We need the head of a bicycle stem: it carries the handlebar on top of the stem tube. Datum: the tube's axis at the height of the bar's axis.

The 22 mm steel tube comes up from below and ends 1 mm above the datum. An M8 bolt with a 13 mm hexagon head passes down through the head into the tube and draws it tight. The 22 mm bar crosses 44 mm ahead. It already has its bends and brake posts, so it can only enter from the front. A separate cap closes over it, 1.5 mm from your part, with two M6 x 16 socket screws 16.5 mm above and below the bar's axis. The lower screw threads into your part; the upper goes through it from behind into the cap.

One hand may press down with 400 N, 320 mm out. The head is on show, outdoors. 30,000 a year.

The bar can't be threaded through, so the head ends in half a clamp, split just behind the bar's axis. That shape, joined to an upright socket, suits an investment casting in steel, bored and drilled afterwards. It is chromed only once the tube is brazed in, since braze won't take on chrome and its heat would spoil the finish.

The neck is a solid 20 mm round. A hand's 400 N at 320 mm twists it with 128 N·m, which gives 81 MPa in shear.

The socket is 33 mm deep, 1.5 tube diameters, with 0.1 mm of clearance for the braze. Its outside narrows from 28 mm at the top to 25.5 mm at the lip, so the wall thins toward the tube. A 7 mm roof over the tube's end takes the M8 bolt's head.

The clamp is 32 mm wide and steps up to 36 mm across in the middle. The lower screw's hole is tapped here; the upper one is clear and has an 11 mm recess for the screw's head.

CAD program (CadQuery, mm):

```python
"""Stem head."""

import cadquery as cq

STEM_D = 22
REACH = 44
STEM_BOSS_D = 28
STEM_LIP_D = 25.5
STEM_BOSS = (-32, 8)
STEM_SOCKET = 33
NECK_D = 20
CLAMP_GAP, CLAMP_RINGS = 1.5, ((31, 32), (34, 20), (36, 8))  # rings: diameter, width
PINCH_DROP, PINCH_D, PINCH_HALF, PINCH_SEAT, PINCH_HOLE, PINCH_RECESS = 16.5, 14, 10, 7, 6.6, 11
BAR_D = 22

# the stem's half of the bar clamp: in two halves with two screws, so that the bar goes in with its bends and lever posts
clamp = (
    cq.Workplane("YZ", origin=(REACH - PINCH_HALF, 0, 0))
    .slot2D(2 * PINCH_DROP + PINCH_D, PINCH_D, 90)
    .extrude(2 * PINCH_HALF)
)
for d, wide in CLAMP_RINGS:
    ring = cq.Workplane("XZ", origin=(REACH, 0, 0)).cylinder(wide, d / 2).edges("%CIRCLE").fillet(0.9)
    clamp = clamp.union(ring)

neck = cq.Workplane(cq.Plane(origin=(0, 0, -4), normal=(REACH, 0, 4))).circle(NECK_D / 2).extrude(REACH)
bar = cq.Workplane("XZ", origin=(REACH, 0, 0)).cylinder(40, BAR_D / 2)
cap_side = cq.Workplane("YZ", origin=(REACH - CLAMP_GAP / 2, 0, 0)).rect(80, 80).extrude(40)
clamp = clamp.union(neck).cut(bar).cut(cap_side)

# the lower screw goes in from the front, the upper from behind
lower_thread = cq.Workplane("YZ", origin=(REACH, 0, -PINCH_DROP)).circle(6 / 2).extrude(-(24 - PINCH_SEAT))
upper_seat = cq.Workplane("YZ", origin=(REACH - PINCH_SEAT, 0, PINCH_DROP))
upper_hole = upper_seat.circle(PINCH_HOLE / 2).extrude(PINCH_SEAT)
upper_recess = upper_seat.circle(PINCH_RECESS / 2).extrude(-10)
clamp = clamp.cut(lower_thread).cut(upper_hole).cut(upper_recess)

boss = (
    cq.Workplane("XZ")
    .polyline([(0, STEM_BOSS[0]), (STEM_LIP_D / 2, STEM_BOSS[0]), (STEM_BOSS_D / 2, STEM_BOSS[1]), (0, STEM_BOSS[1])])
    .close()
    .revolve(360, (0, 0, 0), (0, 1, 0))
    .faces(">Z")
    .edges()
    .fillet(3)
)

# the tube is brazed in it, 1.5 diameters deep
socket = cq.Workplane("XY", origin=(0, 0, STEM_BOSS[0])).circle((STEM_D + 0.1) / 2).extrude(STEM_SOCKET)
top_hole = cq.Workplane("XY").circle(8.5 / 2).extrude(10)

result = boss.union(clamp).cut(socket).cut(top_hole)
```
